Links a ball screw's nut to the lifting frame that it raises. Datum: the screw's axis, at the top face of the nut's flange; x points away from the frame.

- Nut: body 63 mm in diameter, standing up from the flange; eight 9 mm flange holes on a 78 mm circle, in two groups of four, 30° apart and centred on ±y.
- The frame's panel is at x = -41 mm. Keep 3 mm of gap for a shim ground at assembly. Screws come through the panel.
- Buffers with 35 mm heads strike the part from below and above at x = 25, y = ±68 mm, with 8.5 kN each.
- The nut pushes or pulls with up to 11.3 kN.
- Room: y = ±100 mm; a wall stands at x = 67 mm.
- Greased surroundings, indoors.
- Make 20 a year.

Besides joining nut and frame, this block is the anvil for four buffers, and their heads set its outline. It reaches x = 45 and y = ±88 mm, 2.5 mm past the heads. Towards the frame it stops at x = -38 mm, which leaves the gap for the shim.

Such a solid block is best sawn from S235 flat bar, then faced, bored and tapped: 83 by 176 by 60 mm.

The 63 mm bore leaves only 6.5 + 13.5 = 20 mm of steel beside the nut, so height must give the strength. With 60 mm, one buffer's 8.5 kN × 68 mm bends that section at 48 MPa at most.

Eight M8 threads, 20 mm deep, take the flange's screws from below, and the weight rests directly on the flange. Four M12 threads, 24 mm deep, take the frame's screws. They stand 62 mm either side, clear of the bore.

The part in CadQuery (millimetres):

```python
"""Nut bracket. Rests on the ball nut's flange; the origin is on the screw's axis."""

from math import cos, radians, sin
import cadquery as cq

COLUMN_STOCK = 4
GRIND = 0.5  # ground off each side of a small plate that isn't welded
RING_EDGE = 0.5  # lead-in on bores, spigots and shaft ends


def grid(xs, ys):
    return [(x, y) for x in xs for y in ys]


def row(count, pitch):
    """Evenly spaced places, centred on 0."""
    return [(k - (count - 1) / 2) * pitch for k in range(count)]


def ring(diameter, angles):
    return [(diameter / 2 * cos(radians(a)), diameter / 2 * sin(radians(a))) for a in angles]


BLOCK_H = 55
COL_X = 142
COL_W = 400
COL_LEFT = COL_X - COL_W / 2
RAIL_PAD = (2120, 100, 25)  # its top is bevelled
LIFT_RAIL_X = COL_LEFT - RAIL_PAD[2] + COLUMN_STOCK
HANGER_H = 454
BLOCK_PLATE = (HANGER_H, 100, 32)
PANEL_X = LIFT_RAIL_X - BLOCK_H - BLOCK_PLATE[2]
SUPPORT_AXIS = 51
BEARING_PAD = (70, 140, 20 - COLUMN_STOCK)
SCREW_X = COL_LEFT - BEARING_PAD[2] - SUPPORT_AXIS
NUT_BODY = (63, 79)
NUT_HOLES = ring(78, (45, 75, 105, 135, 225, 255, 285, 315))
NUT_BRACKET, NUT_SHIM_T = (83, 176, 60), 4 - 2 * GRIND  # the shim is ground to the gap that is measured at assembly
NUT_BRACKET_HOLES = grid(row(2, 124), (15, 45))  # across, up
NUT_BRACKET_BACK, NUT_BRACKET_THREAD, NUT_THREAD = PANEL_X + NUT_SHIM_T - SCREW_X, 24, 20

result = (
    cq.Workplane("XY")
    .center(NUT_BRACKET_BACK + NUT_BRACKET[0] / 2, 0)
    .box(*NUT_BRACKET, centered=(True, True, False))
    .faces("<Z").workplane(origin=(0, 0, 0))
    .hole(NUT_BODY[0])
    .faces("<Z").edges("%CIRCLE").chamfer(RING_EDGE)
    .faces("<Z").workplane(origin=(0, 0, 0))
    .pushPoints(NUT_HOLES)
    .hole(8, NUT_THREAD)
    .faces("<X").workplane(origin=(NUT_BRACKET_BACK, 0, 0))
    .pushPoints(NUT_BRACKET_HOLES)
    .hole(12, NUT_BRACKET_THREAD)
)
```
